The warming rack in our grill's lid swings on a 6 mm rod that runs from one end wall of the lid to the other. Something must keep the rack centred on that rod, away from the lid's ends.

Measuring inwards from the end wall's inner face at the rod: the lid's flange reaches 11 mm in, the heads of the rack's strut pins come out to 17.6 mm, and the rack's side is at 22.6 mm when centred. The rack needs about 1 mm of play at each end for heat. The rod's hole in the 0.8 mm end wall is 6.4 mm.

The part is to be fixed to the end wall before coating, so that nobody has to hold it when the rod is pushed through. Side load is only a nudge. Hot, greasy air at 260 °C; 40,000 a year.

A plain sleeve round the rod is enough. It is S235 tube, 10 mm outside with a 1.5 mm wall, sawn to 21.6 mm and tumbled to take off the burrs.

The length is the 22.6 mm to the rack's side less 1 mm of play. It stops the rack before the strut pins can reach the lid's flange.

The 7 mm bore is wider than the 6.4 mm hole in the end wall. A slightly off-centre weld or a layer of coat therefore does not block the rod, and the rod still bears in the wall. The ring's end face gives the weld a seat all round the hole. Sleeve and end wall are then coated together in heat-resistant powder.

CAD program (CadQuery, mm):

```python
"""Rack spacer. Stands on the lid's end round the rod, and keeps the rack and its pins clear of the lid's flange"""

import cadquery as cq

Y = 385
T = 0.8
CLIP_T = 1.5
LIP = 18
EMBOSS = 3  # depth of the pressed panels
ROD = 10
STRUT_T = 2
TAB_Y = Y - LIP - 4
STRUT_Y = TAB_Y - CLIP_T / 2 - 0.65  # outer face
RACK_Y = STRUT_Y - STRUT_T - 1
RACK_SPACER_L = round(Y - EMBOSS - T - RACK_Y - 1, 1)  # leaves the rack 1 of play
TUBE_WALL = 1.5
d = ROD
bore = ROD - 2 * TUBE_WALL
length = RACK_SPACER_L

result = cq.Workplane("XY").circle(d / 2).circle(bore / 2).extrude(length)
```
